The jaws that hold a MIG torch are screwed to a steel arm, and welding current must not reach that arm. This part keeps the screws' clamping plate off the arm's back.
- Clamping plate: steel, 19 x 35 mm, with two M5 screws 16 mm apart on its long centre line.
- Each screw runs in an insulating sleeve of 7 mm outside diameter, which passes through this part.
- The arm behind has a 7.2 mm round hole at one screw and a short curved slot at the other.
- Each screw is tightened to 6 kN. The joint must stay tight.
- The joint is loosened now and then, and the holder turned by 10 degrees on the arm.
- Up to about 80 V, with metal dust about, near a hot torch.
- One for each carriage, 400 a year.

The pad has to insulate and also bear a heavy clamping force without creeping, close to heat. Most soft plastics would flow and let the screws go slack. Phenolic laminate is stiff, stands the heat and is strongest square to its layers, which is how it is loaded here.

Both screws press with 12 kN. The plate covers about 520 mm² of solid arm once the hole and the slot are taken off, so the pressure is about 23 MPa, a small part of what the laminate bears.

It is routed from 2 mm sheet to 21 x 37 mm with rounded corners. That is 1 mm more than the steel plate all round, so dust on the edge has a longer way to bridge. The two holes are 7.1 mm, an easy fit on the sleeves, and the pad turns with the holder.

CAD program (FreeCAD, mm):

```python
"""Jaw pad."""

import FreeCAD as App
import Part
from FreeCAD import Vector

TORCH_Y = -4
JAW_X = -29
LOCK_OFF = 16
JAW_SLEEVE_D = 7
JAW_PAD_T = 2
JAW_PAD_EDGE = 10.5


JAW_SCREWS = [(JAW_X, TORCH_Y), (JAW_X, TORCH_Y + LOCK_OFF)]


def jaw_seat(edge):
    """A plate that reaches so far round both jaw screws."""
    (x, y0), (x, y1) = JAW_SCREWS
    plate = Part.makeBox(2 * edge, y1 - y0 + 2 * edge, JAW_PAD_T, Vector(x - edge, y0 - edge, 0))
    corners = [e for e in plate.Edges if e.BoundBox.ZLength > JAW_PAD_T / 2]
    return plate.makeFillet(5, corners)


pad = jaw_seat(JAW_PAD_EDGE)
for x, y in JAW_SCREWS:
    pad = pad.cut(Part.makeCylinder((JAW_SLEEVE_D + 0.1) / 2, JAW_PAD_T, Vector(x, y, 0)))

result = pad
Part.show(result)
```
